The last gear of a robot's track drive passes up to 0.29 N m to a 4 mm steel shaft at about 150 rpm. It sits between two bush flanges 12 mm apart. From the inner flange, the shaft has a flat from 1.1 to 5.1 mm, 1.5 mm off its axis. The driving pinion has 12 teeth, module 0.5, 20 degrees, shift +0.4. Its axis is 15.5 mm away and its teeth span 7.3 to 13.8 mm. On the same axis as that pinion, a wheel of 20.6 mm diameter turns between 4.3 and 7.3 mm. The gears run in silicone grease; two are needed each year.

The neighbouring wheel shapes this gear. It reaches to 15.5 - 10.3 = 5.2 mm from the shaft's axis, so only a slim hub fits beside it, with the teeth beyond. The hub is 9 mm across, which clears the wheel by 0.7 mm.

The centre distance gives 50 teeth, shifted in by 0.4. They are 4 mm wide at the outer end, clear of the wheel and fully on the pinion. The load is 0.29 N m / 12.5 mm = 23 N, which gives roughly 23 / (4 x 0.5 x 0.4) = 29 MPa at the tooth root, with a form factor of 0.4. Brass takes that easily, and its hub holds a thread as well.

An M2.5 set screw, 3 mm from the hub's end, bears on the shaft's flat. The overall length of 11.8 mm leaves 0.2 mm between the flanges, so the gear also locates the shaft endwise. It is turned, reamed to 4 mm, tapped and hobbed.

The model, in build123d:

```python
"""Output wheel."""

import math
from build123d import *

BASE = (Align.CENTER, Align.CENTER, Align.MIN)
UP = (0, 0, 1)
LEAD_IN = 0.3
MODULE, PRESSURE_ANGLE, SHIFT, BACKLASH, ROOT_FLARE = 0.5, 20, 0.4, 0.04, 0.06  # pinions are shifted out, wheels in
OUTPUT_TEETH = 50
OUTPUT_L, OUTPUT_W, OUTPUT_HUB_D, OUTPUT_SCREW_Z = 11.8, 4, 9, 3
SHAFT_D = 4


def polar(centre, radius, angle):
    return centre[0] + radius * math.cos(math.radians(angle)), centre[1] + radius * math.sin(math.radians(angle))


def tip_diameter(teeth, shift):
    return MODULE * (teeth + 2 + 2 * shift)


def gear_outline(teeth, shift):
    """Involute teeth, the first one centred on +x."""
    angle = math.radians(PRESSURE_ANGLE)
    pitch, tip = MODULE * teeth / 2, tip_diameter(teeth, shift) / 2
    base, root = pitch * math.cos(angle), tip - 2.25 * MODULE
    thickness = MODULE * (math.pi / 2 + 2 * shift * math.tan(angle)) - BACKLASH
    flank = []
    for k in range(5):
        r = base + (tip - base) * (k / 4) ** 1.5
        roll = math.acos(base / r)
        flank.append((r, math.degrees(thickness / (2 * pitch) + math.tan(angle) - angle - math.tan(roll) + roll)))
    step, foot, land = 360 / teeth, flank[0][1], flank[-1][1]
    heel = foot + math.degrees(ROOT_FLARE / root)
    with BuildLine() as tooth:
        for way in (-1, 1):
            Line(polar((0, 0), root, way * heel), polar((0, 0), base, way * foot))
            Spline(*[polar((0, 0), r, way * half) for r, half in flank])
        ThreePointArc(*[polar((0, 0), tip, way * land) for way in (-1, 0, 1)])
        ThreePointArc(*[polar((0, 0), root, turn) for turn in (heel, step / 2, step - heel)])
    return Face(Wire([edge.rotate(Axis.Z, k * step) for k in range(teeth) for edge in tooth.edges()]))


with BuildPart() as wheel:
    Cylinder(OUTPUT_HUB_D / 2, OUTPUT_L - OUTPUT_W, align=BASE)
    chamfer(wheel.edges().sort_by(Axis.Z)[0], LEAD_IN)
    extrude(Pos(0, 0, OUTPUT_L - OUTPUT_W) * gear_outline(OUTPUT_TEETH, -SHIFT), OUTPUT_W, dir=UP)
    Hole(SHAFT_D / 2)
    with Locations(Location((0, 0, OUTPUT_SCREW_Z), (0, 90, 0))):
        Cylinder(2.5 / 2, OUTPUT_HUB_D, align=BASE, mode=Mode.SUBTRACT)  # M2.5 set screw

result = wheel.part
```
